A delimbing knife turns on a pin between two plates, but its hub fills only half of the gap. This part fills the rest, so that the knife stays at its height.

- Gap between the plates: 198 mm.
- Hub: 95 mm long, with a bush flange at each end, 2 mm thick and 58 mm in diameter.
- Play wanted along the pin: 1 mm in all.
- Pin: 40 mm diameter, fitted through the part during assembly.
- A branch can push the knife along the pin with 18 kN.
- Grease and rain reach it. Number needed: 300 a year.

The length follows from the gap: 198 - 95 - 4 - 1 = 98 mm. The rest is a plain sleeve, turned from S355 bar.

Its outside diameter is 55 mm, a little less than the 58 mm bush flange, so the whole end face toward the knife bears on bronze and no rim overhangs to collect grit. The bore is 40.3 mm. That lets the pin slide through a spacer held in place by hand, and the looseness does no harm, since the sleeve carries no side load.

The ring's section is 1,100 mm², so an 18 kN push along the pin makes 16 MPa. Ordinary steel is ample. The part is zinc plated against rust, and its edges are broken by 0.5 mm, so that they neither scratch the pin nor cut the flange.

The model, in build123d:

```python
"""Knife spacer."""

import math
from collections import namedtuple
from functools import cache
from build123d import *

PLAY = 0.5  # end play at each thrust face
PIN = 40
BUSH_T = 2
FLOOR_TOP = 854
TOP_Y = 1052
Knife = namedtuple("Knife", "centre radius rows high hub heel heel_discs heel_side bevel")
UPPER = Knife((-190, -185), 200, [(45, 66, 56, 24), (33, 68, 44, 22), (21, 64, 30, 20), (9, 60, 23, 19), (-3, 56, 21, 18), (-15, 52, 20, 18), (-27, 48, 19, 17), (-39, 44, 18, 17),
                                  (-51, 39, 17, 16), (-63, 34, 16, 16), (-75, 28, 15, 15), (-87, 23, 14, 14)], 84, (-89.5, 5.5), (82, 105), [(0, 0, 30), (82, 0, 24)], -1, 24)


def rounded(corners, closed):
    """Lines and arcs through the corners."""
    spots, count, marks = [Vector(*c[:2]) for c in corners], len(corners), []
    for k, here in enumerate(spots):
        radius = corners[k][2] if len(corners[k]) > 2 and (closed or 0 < k < count - 1) else 0
        if not radius:
            marks.append((here, None, here))
            continue
        back, on = (spots[k - 1] - here).normalized(), (spots[(k + 1) % count] - here).normalized()
        half = math.radians(back.get_angle(on)) / 2
        leg = radius / math.tan(half)
        marks.append((here + back * leg, here + (back + on).normalized() * (radius / math.sin(half) - radius), here + on * leg))
    edges = []
    for k, (start, middle, end) in enumerate(marks):
        if middle is not None:
            edges.append(Edge.make_three_point_arc(start, middle, end))
        if (closed or k < count - 1) and (marks[(k + 1) % count][0] - end).length > 1e-6:
            edges.append(Edge.make_line(end, marks[(k + 1) % count][0]))
    return edges


def filled(edges, plane):
    face = Face(Wire(edges))
    with BuildSketch(plane) as sketch:
        add(face if face.normal_at().Z > 0 else -face)
    return sketch.sketch


def outline(corners, plane=Plane.XY):
    return filled(rounded(corners, True), plane)


def turned(profile, mode=Mode.ADD):
    """A round body about Z from its half section (radius, height)."""
    revolve(outline(profile, Plane.XZ), Axis.Z, mode=mode)


def ring(bore, d, length, edge=0.5):
    a, b = bore / 2, d / 2
    with BuildPart() as piece:
        if edge:
            turned([(a + edge, 0), (b - edge, 0), (b, edge), (b, length - edge), (b - edge, length), (a + edge, length), (a, length - edge), (a, edge)])
        else:
            turned([(a, 0), (b, 0), (b, length), (a, length)])
    return piece.part


@cache
def make_knife_spacer():
    return ring(PIN + 0.3, 55, TOP_Y - FLOOR_TOP - (UPPER.hub[1] - UPPER.hub[0]) - 2 * (BUSH_T + PLAY))


result = make_knife_spacer()
```
